This housing carries a camera that tilts 90 degrees up and down between two arms, in splashes at -20 to 40 °C, 80 a year. From its middle (x along the tilt axis, y aft, z up), a 10 mm drive shaft brings 0.38 N m from the arm at x 30.3 and is pinned by an M2 screw at x 24; a hollow 10 mm shaft enters opposite, through a 10 x 2 O-ring and a collar that meets the body at x -21.5 and is screwed to it at y 1.5, z ±13. Inside go a 21 x 16 x 21 mm camera, front at y -9, its 14 mm lens barrel at z 5 in a 14 x 1.5 O-ring, ears seated at y -4 and screwed at x ±13.5, z 6; a 14 x 7 x 8 mm rangefinder behind a 10.5 x 5.5 mm window at z -11.5; and a 12 x 11.4 x 2 mm card socket under a door at x 26, leaning 38 degrees below the lens's line of sight. Its micro SD card ends 15.4 mm from the socket's foot, and the door's two M2 screws stand 38 degrees to either side of the card. A 16 x 9 mm cooling stem enters from above at x 1, under a plate that seats at z 26, and a back plate seats at y 9, screwed at x -15 and 23, z ±13.

So many ways in from different sides suit a print, and 80 a year suits it too: PA12 with walls of 2 to 2.5 mm, painted to seal the pores. Whatever locates a shaft or touches an O-ring is printed heavy and machined.

The body is a barrel 45 mm across and 51 long, ending 0.8 mm short of the drive arm. The drive shaft's bore is blind, so no water passes it. Opposite, a machined spigot 17 mm across and 3 long centres the collar and holds the O-ring's 13 mm gland, which squeezes the cord by about a quarter.

The lens looks out through a flat face. Its groove is 16.4 mm across, which squeezes the 1.5 mm ring by 20 %. Behind, a 3 mm flange has a 28 x 32 mm opening, notched for the camera's ear at x -13.5, with a 1 mm deep bed for a foam gasket; the back's screws stand outside it. The card's end stands 2.4 mm above the floor of a recess under the door, where a fingernail reaches it.

The model, in build123d:

```python
"""Pod body. With stock it is the body as printed: heavy round the tilt axis and the lens, and without the lens's gland and the drilled holes."""

import math
from build123d import *

GROOVE_W = 2.7
TAP_PILOT = 1.7
TAP_HEAD = 4.5
PRINT_GAP = 0.3
BOND_GAP = 0.1
GASKET_W = 2.2
GASKET_BED = 1
TRUNNION_D = 10
DRIVE_FLOOR = 19.2
DRIVE_LOCK = 24
DRIVE_LOCK_SEAT = 6.5
DRIVE_LOCK_HOLE = 2.2
IDLE_TIP = 17.5
TRUNNION_SEAT_D = TRUNNION_D
TRUNNION_WAY_D = TRUNNION_D + 0.1
POD_R = 22.5
POD_LEFT = -21.5
POD_RIGHT = 29.5
POD_WALL = 2
POD_END_WALL = 2.5
FACE_Y = 25.5
FACE_W = 22
FACE_BOTTOM = 19.5
LENS_Z = 5
LENS_D = 14
RANGE_Z = -11.5
RANGE_WINDOW = (10.5, 5.5)
KEEL = (24, 18, 25.5)
KEEL_X = 4
NECK = (29, 15)
NECK_Z = 26
SINK_X = 4.5
FACE_BLEND = 1.5
STEM, STEM_R, STEM_X = (16, 9), 2, 1
BACK_Y, POST_XS, POST_Z, COLLAR_SCREW_Y, PILOT_DEPTH = 9, (-15, 23), 13, 1.5, 7.2
BACK_T = 2
BACK_FLANGE_T = 3
POD_WINDOW, POD_WINDOW_X, POD_RING_OD = (28, 32), 3, 13  # the way in for the camera; the gland round the hollow trunnion
POD_SPIGOT_D = 17
POD_SPIGOT_L = 3
COLLAR_RECESS = 3.2
DOOR_X = 26
DOOR_T = 1.6
DOOR_SCREW_LEANS, NAIL_RECESS = (0, 76), (6, 17, 3)  # the door's two screws, in degrees below the lens's line of sight, and the recess under the door
CARD_SOCKET, CARD_FLOOR, CARD_LEAN, DOOR_INSERT_D, DOOR_INSERT_L = (2, 12, 11.4), 6.5, 38, 3, 4  # a Molex 104031 push-pull socket, 1.42 x 11.95 x 11.4, on its stiffened lead
CARD_SLOT = (CARD_SOCKET[0] + 2 * PRINT_GAP, CARD_SOCKET[1] + 2 * PRINT_GAP)
LENS_HOLE, LENS_RING_OD, LENS_RING_Y, LENS_RING_W = LENS_D + 0.1, 16.4, 23, 2  # machined, so that the ring is squeezed 15 to 25 %
CAMERA_EAR_X = 13.5
CAMERA_EAR_Y = -4
CAMERA_EAR_W = 5
RANGEFINDER = (14, 7, 8)
UP, DOWN = (Align.CENTER, Align.CENTER, Align.MIN), (Align.CENTER, Align.CENTER, Align.MAX)
SIDES, CUT = (-1, 1), Mode.SUBTRACT
DRIVE_LOCK_WAY = Pos(DRIVE_LOCK, DRIVE_LOCK_SEAT, 0) * Rot(-90, 0, 0)
POD_SCREWS = {"back": [Pos(x, BACK_Y + BACK_T, s * POST_Z) * Rot(-90, 0, 0) for x in POST_XS for s in SIDES],
              "collar": [Pos(POD_LEFT - 2, COLLAR_SCREW_Y, s * POST_Z) * Rot(0, -90, 0) for s in SIDES],
              "camera": [Pos(s * CAMERA_EAR_X, CAMERA_EAR_Y + 1.6, LENS_Z + 1) * Rot(-90, 0, 0) for s in SIDES]}
DOOR_WAYS = [Pos(DOOR_X, 0, 0) * Rot(90 + lean, 0, 0) for lean in DOOR_SCREW_LEANS]
DOOR_SCREWS, DOOR_INSERTS = ([way * Pos(0, 0, POD_R + up) for way in DOOR_WAYS] for up in (DOOR_T - 0.4, -0.1))
CARD, RECESS = (Pos(DOOR_X, 0, 0) * Rot(90 + CARD_LEAN, 0, 0) * Pos(0, 0, r) for r in (CARD_FLOOR, POD_R - NAIL_RECESS[2]))
LENS_RING = Pos(0, -LENS_RING_Y, LENS_Z) * Rot(90, 0, 0)


def half_section(points):
    """A closed outline of (radius, height) points, ready to revolve about z."""
    with BuildSketch(Plane.XZ) as outline:
        Polygon(*points, align=None)
    return outline.sketch


def drilled(d, depth):
    """A blind hole down from z = 0, with the point of a 140 degree drill."""
    return revolve(half_section([(0, 0), (d / 2, 0), (d / 2, -depth), (0, -depth - d / 2 * math.tan(math.radians(20)))]), Axis.Z, mode=Mode.PRIVATE)


def barrel(r, x0, x1):
    return Solid.make_cylinder(r, x1 - x0, Plane((x0, 0, 0), (0, 0, -1), (1, 0, 0)))


POD_ROOM = (POD_R - POD_WALL, POD_LEFT + POD_END_WALL, POD_RIGHT - POD_END_WALL)
POD_RING_FLOOR = POD_LEFT - COLLAR_RECESS + GROOVE_W  # the collar shuts the gland's other side


def pod_window(grow):
    """The opening behind the camera, notched for its ear; the back's screws stand outside its gasket."""
    with BuildSketch() as outline:
        with Locations((POD_WINDOW_X, 0)):
            RectangleRounded(POD_WINDOW[0] + 2 * grow, POD_WINDOW[1] + 2 * grow, 1 + grow)
        with Locations((0, LENS_Z + 1)):
            RectangleRounded(2 * (CAMERA_EAR_X + PRINT_GAP + grow) + CAMERA_EAR_W, CAMERA_EAR_W + 2 * (PRINT_GAP + grow), 1 + grow)
    return outline.sketch


stock = 0

(inner, x0, x1), spigot_end = POD_ROOM, POD_LEFT - POD_SPIGOT_L
with BuildPart() as room:
    add(barrel(*POD_ROOM))
    with Locations(*[(x + s * 1.2, 3, t * (POST_Z + 2.5)) for x, s in zip(POST_XS, SIDES) for t in SIDES]):
        Box(8, 12, 10.6, mode=CUT)
    with Locations((0, BACK_Y - BACK_FLANGE_T, 0)):  # flange for the back
        Box(3 * POD_R, POD_R, 3 * POD_R, align=(Align.CENTER, Align.MIN, Align.CENTER), mode=CUT)
    with Locations((x1, 0, 0)):  # the drive trunnion's bore is blind
        Box(x1 - DRIVE_FLOOR + POD_WALL, 14, 14, align=(Align.MAX, Align.CENTER, Align.CENTER), mode=CUT)
    add(barrel(POD_RING_OD / 2 + POD_WALL, x0, 0.5 - IDLE_TIP), mode=CUT)
    with Locations(*DOOR_INSERTS):
        Box(7, 7, DOOR_INSERT_L + 1 + POD_WALL, align=DOWN, mode=CUT)
    with Locations(RECESS * Pos(0, 0, -POD_WALL)):
        Box(NAIL_RECESS[0] + 2 * POD_WALL, NAIL_RECESS[1] + 2 * POD_WALL, POD_R, align=UP, mode=CUT)
    with Locations(*[screw * Pos(0, 0, -1.6) for screw in POD_SCREWS["camera"]]):
        Cylinder(2.4, POD_R, align=DOWN, mode=CUT)
with BuildPart() as body:
    add(barrel(POD_R, POD_LEFT - stock, POD_RIGHT))
    chamfer(body.edges().filter_by(GeomType.CIRCLE).sort_by(Axis.X)[0], 0.3 + stock)
    chamfer(body.edges().filter_by(GeomType.CIRCLE).sort_by(Axis.X)[-1], 0.3)
    add(barrel(POD_SPIGOT_D / 2 + stock, spigot_end - stock, POD_LEFT))
    with BuildSketch(Plane.XZ.offset(3)) as face:  # the flat face round lens and rangefinder
        with Locations((0, LENS_Z)):
            Circle(FACE_W / 2)
            Rectangle(FACE_W, LENS_Z + FACE_BOTTOM, align=(Align.CENTER, Align.MAX))
        fillet(face.vertices().group_by(Axis.Y)[0], 1.5)
    extrude(amount=FACE_Y - 3)
    fillet(body.edges(Select.NEW), FACE_BLEND)
    fillet(body.faces().sort_by(Axis.Y)[0].edges(), 1)
    with BuildSketch():
        with Locations((KEEL_X, -1)):
            RectangleRounded(*KEEL[:2], 2)
    extrude(amount=-KEEL[2])
    with BuildSketch():
        with Locations((SINK_X, 0)):
            RectangleRounded(*NECK, 2)
    extrude(amount=NECK_Z)
    add(room.part, mode=CUT)
    with Locations((x0, BACK_Y, 0)):  # open at the back
        Box(x1 - x0, POD_R, 3 * POD_R, align=(Align.MIN, Align.MIN, Align.CENTER), mode=CUT)
    extrude(Plane.XZ.offset(-BACK_Y) * pod_window(0), BACK_FLANGE_T, mode=CUT)
    extrude(Plane.XZ.offset(-BACK_Y) * pod_window(GASKET_W + BOND_GAP), GASKET_BED, mode=CUT)
    with BuildSketch(Plane.XY.offset(NECK_Z)):
        with Locations((STEM_X, 0)):
            RectangleRounded(STEM[0] + 2 * BOND_GAP, STEM[1] + 2 * BOND_GAP, STEM_R + BOND_GAP)
    extrude(amount=-10, mode=CUT)
    with BuildSketch(Plane.XZ.offset(FACE_Y)):
        with Locations((0, LENS_Z)):
            Circle(LENS_HOLE / 2 - stock)
        with Locations((0, RANGE_Z)):
            SlotOverall(RANGE_WINDOW[0] - 1.6, RANGE_WINDOW[1] - 1.6)
    extrude(amount=-15, mode=CUT)
    with BuildSketch(Plane.XZ.offset(FACE_Y)):
        with Locations((0, RANGE_Z)):
            SlotOverall(RANGE_WINDOW[0] + 2 * BOND_GAP, RANGE_WINDOW[1] + 2 * BOND_GAP)
    extrude(amount=-1.3, mode=CUT)
    with Locations((0, 2.3 - FACE_Y, RANGE_Z)):
        Box(RANGEFINDER[0] + 2 * BOND_GAP, 15, RANGEFINDER[2] + 2 * BOND_GAP, align=(Align.CENTER, Align.MIN, Align.CENTER), mode=CUT)
    with Locations(CARD * Pos(-PRINT_GAP, 0, 0)):  # the card's socket is bonded to the end wall in this slot
        Box(*CARD_SLOT, POD_R, align=UP, mode=CUT)
    with Locations(RECESS * Pos(-NAIL_RECESS[0] / 2 - PRINT_GAP, 0, 0)):  # the card stands 2.4 out of its floor
        Box(2 * NAIL_RECESS[0], *NAIL_RECESS[1:], align=(Align.MIN, Align.CENTER, Align.MIN), mode=CUT)
    with Locations(*DOOR_INSERTS):
        Cylinder(DOOR_INSERT_D / 2, 2 * (DOOR_INSERT_L + 1), mode=CUT)
    add(barrel(TRUNNION_SEAT_D / 2 - stock, DRIVE_FLOOR, POD_RIGHT), mode=CUT)
    add(barrel(TRUNNION_WAY_D / 2 - stock, spigot_end, 0.5 - IDLE_TIP), mode=CUT)
    add(barrel(POD_RING_OD / 2 - stock, spigot_end - stock, POD_RING_FLOOR - stock), mode=CUT)
    with Locations(DRIVE_LOCK_WAY):
        Cylinder(TAP_HEAD / 2, 5, align=UP, mode=CUT)
    with Locations(*POD_SCREWS["back"], *POD_SCREWS["collar"]):
        Cylinder(TAP_PILOT / 2, PILOT_DEPTH, align=DOWN, mode=CUT)
    if not stock:
        with Locations(LENS_RING):  # groove for the O-ring round the lens
            Cylinder(LENS_RING_OD / 2, LENS_RING_W, mode=CUT)
        with Locations(DRIVE_LOCK_WAY):
            Cylinder(DRIVE_LOCK_HOLE / 2, DRIVE_LOCK_SEAT, align=DOWN, mode=CUT)
        with Locations(*POD_SCREWS["camera"]):
            add(drilled(TAP_PILOT, PILOT_DEPTH), mode=CUT)

result = body.part
```
